The operator's controls of a driverless carrier sit on one removable plate on the front housing. Dimensions are from the plate's centre.

- The housing has an opening of 464 x 148, with M4 nuts 242 to each side and 71 up and down.
- To carry: a touchscreen (bezel 157 x 100, body 132 x 80, four M3 screws at 72 x 30 either way); six 22 mm devices with 29 mm heads; one 22 mm signal lamp, 52 across, with two M3 ears 33 above and below its middle; two bow handles with M4 screws 112 apart.
- The 22 mm devices follow IEC 60947-5-1.
- Gloved hands press the buttons, and the handles are pulled.
- The lamp's screws go in from the front.
- 120 a year, in a damp chilled store.

All these controls go on a flat plate, so the housing behind needs only one plain opening for them and the panel can be wired on a bench.

The plate is 2 mm DC01, cut by laser and painted, 500 x 158. It laps the opening by 18 at the sides, where the four fixing screws sit, and by 5 above and below.

The handles stand 195 out on both sides. Between them come the screen, 70 left of the middle, then the lamp at 40 right, then two columns of three buttons at 91 and 141. Columns 50 apart and rows 41 apart leave 21 and 12 mm between the 29 mm heads, for gloves.

Device holes are 22.3, as the standard asks. The screen's body has a 133 x 81 cut-out, half a millimetre free all round. The lamp's two holes are tapped M3 in the plate, since its screws come from the front.

The model, in CadQuery:

```python
"""Front panel, drawn where it stands on the vehicle: x runs to the right as the operator sees it, z up from the floor, and -y toward the operator.

The plate's centre is at x = 0, z = 576, and its back at y = -750.
"""

import cadquery as cq

CLEARANCE = {3: 3.4, 4: 4.5, 5: 5.5, 6: 6.6, 8: 9, 10: 11, 12: 13.5}
END = 750
COVER_T = 2
PANEL_X = 250
PANEL_Z = (497, 655)
PANEL_Y = -END - COVER_T
PANEL_HOLE = 22.3
SCREEN_X, SCREEN_Z = -70, 573
SCREEN_BODY = (132, 80)
SCREEN_SCREWS = [(SCREEN_X + x, SCREEN_Z + z) for x in (-72, 72) for z in (-30, 30)]
LAMP_X, LAMP_Z = 40, 573
LAMP_SCREWS = [(LAMP_X, LAMP_Z + z) for z in (-33, 33)]
BUTTON_X, BUTTON_Z = (91, 141), (611, 570, 529)
BUTTON_PLACES = [(x, z) for x in BUTTON_X for z in BUTTON_Z]
HANDLE_PLACES, HANDLE_SPAN = [(x, 565) for x in (-195, 195)], 112
HANDLE_SCREWS = [(x, z + s * HANDLE_SPAN / 2) for x, z in HANDLE_PLACES for s in (1, -1)]
PANEL_SCREWS = [(x, z) for x in (-242, 242) for z in (505, 647)]

plate = (
    cq.Workplane("XZ", origin=(0, -END, 0))
    .center(0, sum(PANEL_Z) / 2)
    .rect(2 * PANEL_X, PANEL_Z[1] - PANEL_Z[0])
    .extrude(COVER_T)
    .edges("|Y")
    .fillet(3)
)

# Opening with round corners for the screen
window = (
    cq.Workplane("XY")
    .box(SCREEN_BODY[0] + 1, 3 * COVER_T, SCREEN_BODY[1] + 1)
    .edges("|Y")
    .fillet(2)
    .translate((SCREEN_X, PANEL_Y + COVER_T / 2, SCREEN_Z))
)

panel = (
    plate.faces("<Y")
    .workplane(origin=(0, PANEL_Y, 0))
    .pushPoints(BUTTON_PLACES + [(LAMP_X, LAMP_Z)])
    .hole(PANEL_HOLE)
    .pushPoints(PANEL_SCREWS + HANDLE_SCREWS)
    .hole(CLEARANCE[4])
    .pushPoints(LAMP_SCREWS)
    .hole(3)
    .pushPoints(SCREEN_SCREWS)
    .hole(CLEARANCE[3])
    .cut(window)
)

result = panel
```
